- Leads a fan's exhaust up past its motor into the hollow handle of a window cleaning robot.
- Heights are from the roof the fan stands on, positions from the fan's axis.
- Fan mount: wall of 34 mm outer radius, 14 mm high. Its four ears have tops 8 mm up and screw holes at 40.5 mm radius on the diagonals.
- The motor and its holder: 16.1 mm radius up to 31 mm, with ribs out to 20.2 mm radius up to 29 mm, then 14 mm radius up to 47 mm. Its leads leave at the top and need 5.5 mm above it to bend.
- The shell has a round opening of 23.2 mm radius, 20 to 22 mm up. A little exhaust should return through it to cool the electronics.
- The handle's cap closes the space 63.6 mm up.
- Four 1.3 mm leads come out side by side on +X, in a trough 5.6 mm wide and 1.4 mm deep in the top of the mount's wall, already in place when the hood goes on.
- Needed: 60,000 a year.

Two diameters have to be covered: a wide skirt over the fan's wall, and a narrow tower through the shell's opening. I make both in one ABS moulding with a 1.6 mm wall, as it only guides air.

The tower's outer radius is 22.4 mm at its foot. Inside, 4.7 mm is left round the motor's holder, between its ribs, for the air. Outside, about 0.9 mm is left in the shell's opening, and that ring is the return path for cooling.

The top stands 54.5 mm up, which gives the leads 5.9 mm over the motor and the air 9 mm under the cap. Six openings between 7 and 18.5 mm radius let it out, with 2 mm bars between them.

The skirt has a notch on +X, open at its foot and 6.6 mm wide, so the hood comes down astride the leads. Its ears lie on the mount's, and the same four screws hold both.

CAD program (CadQuery, mm):

```python
"""Exhaust hood. Z is the fan's axis, and the roof that the fan stands on is at Z = 52."""

import math
import cadquery as cq

WALL = 2.0
DRAFT = 1.0
CLEAR_D = 3.2
SPIGOT_PLAY = 0.15
EAR_R = 4.6
EAR_T = 3.0
MOUNT_R = 32.0
MOUNT_TOP_Z = 66.0
MOUNT_EAR_Z = 57.0
MOUNT_SCREW_R = 40.5
TROUGH_W = 5.6
HOOD_WALL, HOOD_R, HOOD_TOP_Z, VENTS, VENT_R = 1.6, 22.4, 106.5, 6, (7.0, 18.5)


def polar(r, angle):
    return r * math.cos(math.radians(angle)), r * math.sin(math.radians(angle))


def lean(height, angle=DRAFT):
    return height * math.tan(math.radians(angle))


def section(points, blends=()):
    """A closed outline with some corners blended: blends lists (corner, radius)."""
    outline = cq.Sketch().polygon([*points, points[0]])
    for corner, radius in blends:
        nearest = cq.selectors.NearestToPointSelector((*corner, 0))
        outline = outline.reset().vertices(nearest).fillet(radius)
    return outline.reset()


def turned(points, blends=()):
    return cq.Workplane("XZ").placeSketch(section(points, blends)).revolve(360, (0, 0, 0), (0, 1, 0))


def hood_body(depth=0.0):
    skirt, foot = MOUNT_R + WALL + SPIGOT_PLAY + HOOD_WALL - depth, MOUNT_EAR_Z + EAR_T
    shoulder, r, top = MOUNT_TOP_Z + 0.1 + HOOD_WALL - depth, HOOD_R - depth, HOOD_TOP_Z - depth
    corners = [(skirt - 0.1, shoulder), (r, shoulder), (r - lean(top - shoulder), top)]
    return turned([(0, foot), (skirt, foot), *corners, (0, top)], zip(corners, (2.0 - depth, 1.0 + depth, 2.4 - depth)))


def hood_notch():
    """Open at the foot, so that the skirt comes down astride the fan's leads."""
    z0, z1 = MOUNT_EAR_Z + EAR_T, MOUNT_TOP_Z + 0.05
    return (
        cq.Workplane("XY", origin=(MOUNT_R + 3.5, 0, z0))
        .rect(5, TROUGH_W + 1)
        .extrude(z1 - z0, taper=3)
    )


def hood_vent():
    """One opening of the grille, between two spokes that are WALL wide."""
    inner, outer = VENT_R
    a_inner, a_outer = (180 / VENTS - math.degrees(math.asin(WALL / 2 / r)) for r in VENT_R)
    return (
        cq.Workplane("XY", origin=(0, 0, HOOD_TOP_Z))
        .moveTo(*polar(inner, -a_inner))
        .lineTo(*polar(outer, -a_outer))
        .threePointArc((outer, 0), polar(outer, a_outer))
        .lineTo(*polar(inner, a_inner))
        .threePointArc((inner, 0), polar(inner, -a_inner))
        .close()
        .extrude(-HOOD_WALL)
        .edges("|Z")
        .fillet(1.0)
    )


foot = MOUNT_EAR_Z + EAR_T
ear_start = MOUNT_R + WALL + 1

ears = (
    cq.Workplane("XY", origin=(0, 0, foot))
    .polarArray((ear_start + MOUNT_SCREW_R) / 2, 45, 360, 4)
    .slot2D(MOUNT_SCREW_R - ear_start + 2 * EAR_R, 2 * EAR_R)
    .extrude(HOOD_WALL)
)
screw_holes = (
    cq.Workplane("XY", origin=(0, 0, foot))
    .polarArray(MOUNT_SCREW_R, 45, 360, 4)
    .circle(CLEAR_D / 2)
    .extrude(HOOD_WALL)
)

hood = hood_body().union(ears).cut(hood_body(HOOD_WALL))

vent = hood_vent()
for i in range(VENTS):
    hood = hood.cut(vent.rotate((0, 0, 0), (0, 0, 1), i * 360 / VENTS))

hood = hood.cut(screw_holes).cut(hood_notch())

result = hood
```
